- Screw cap for a centrifuge tube with a hanging filter insert; opened and shut with gloved fingers, in 1.5 turns or fewer.
- Heights from the tube's rim. Neck thread: 18.6 mm, two starts, 2 mm pitch, 0.68 mm deep, right hand, from −6.5 to −1.5. Below −8 the tube is 17 mm across.
- The insert's flange stands on the rim: 16.9 mm across, top at +2.7.
- The cap carries a foam disc, 18.1 × 1.5 mm, which must stay in when the cap is off. It is to be squeezed 0.4 mm on the flange, and equally on the bare rim when the insert is out.
- Tubes stand at 24 mm pitch; rotor lids leave 8 mm above the rim.
- 0 to 40 °C, splashes of buffer and 70% ethanol.
- Yearly need: 500,000.

Two closing heights, 2.7 mm apart, settle the inside. The thread runs from 2.5 to 8.7 mm above the mouth, so when the disc seals on the bare rim 0.5 mm is still spare. The bare rim also sets the thread's start: from 0.5 mm above the mouth the travel there would be 7.7 mm, at 4 mm lead 1.93 turns, which misses the limit of 1.5 by about 0.4. From 2.5 mm it is 5.7 mm, or 1.43 turns. With the insert in it is 3 mm, or 0.75 turns, and 3 mm of both starts still hold. Below the thread the mouth widens to 19.6 mm, clear of the neck's thread. Thread crests at about 17.2 mm let the flange through.

The disc sits in an 18 mm recess behind a 17.3 mm bead. I injection-mould the cap in HDPE because the bead must strip off the core, a stretch of about 4%, while the core unscrews from the thread. The flat ceiling presses the disc evenly.

The skirt is 1.2 to 1.3 mm thick behind the thread and the top 1.2 mm, which ends 5 mm above the rim. Outside, 68 fine ribs give gloves a grip. They taper upward, along the mould's pull, and start from a plain 22 mm band that leaves 2 mm between neighbouring caps. The gate is in the middle of the top.

The model, in build123d:

```python
"""Cap, with its mouth at z = 0 and its top up. Shut on the insert, it has the tube's rim at z = 7. LENGTH is that of the whole closed tube."""

from build123d import *

LENGTH = 122
ON_BASE = (Align.CENTER, Align.CENTER, Align.MIN)
CAP_D, CAP_H, BAND_H = 22, 12, 2
SKIRT_D, CROWN_D, CROWN_R = 21.2, 20.9, 1
GRIP_RIBS, GRIP_CIRCLE, GRIP_FOOT_R, GRIP_TOP_R, GRIP_END_R = 68, 21, 0.42, 0.3, 0.25
CAP_TOP, CEILING_R, MOUTH_D, MOUTH_H = 1.2, 0.3, 19.6, 2.5  # the thread starts at MOUTH_H, for 1.43 turns on the bare rim
THREAD_D = 18.6
LINER_T = 1.5
RECESS_D, BEAD_D, BEAD_H = 18, 17.3, 0.6  # the liner's recess and the bead that keeps it there
CAP_Z = LENGTH - CAP_H
LINER_Z = LENGTH - CAP_TOP - LINER_T


def corner(sketch, point):
    return sketch.vertices().sort_by_distance(point)[0]


crown, ceiling, recess = (CROWN_D / 2, CAP_H), CAP_H - CAP_TOP, LINER_Z - CAP_Z
with BuildPart() as rib:
    Cone(GRIP_FOOT_R, GRIP_TOP_R, CAP_H - BAND_H - CROWN_R, align=ON_BASE)
    fillet(rib.edges().sort_by(Axis.Z)[-1], GRIP_END_R)
with BuildPart() as cap:
    with BuildSketch(Plane.XZ) as half:
        Polygon((MOUTH_D / 2, 0), (CAP_D / 2, 0), (CAP_D / 2, BAND_H), (SKIRT_D / 2, BAND_H), crown, (0, CAP_H),
                (0, ceiling), (RECESS_D / 2, ceiling), (RECESS_D / 2, recess), (BEAD_D / 2, recess - BEAD_H / 2),
                (THREAD_D / 2, recess - BEAD_H), (THREAD_D / 2, MOUTH_H), align=None)
        fillet(corner(half, crown), CROWN_R)
        fillet(corner(half, (RECESS_D / 2, ceiling)), CEILING_R)
    revolve(axis=Axis.Z)
    with Locations((0, 0, BAND_H)), PolarLocations(GRIP_CIRCLE / 2, GRIP_RIBS):
        add(rib.part, rotation=(0, 0, 180))

result = cap.part
```
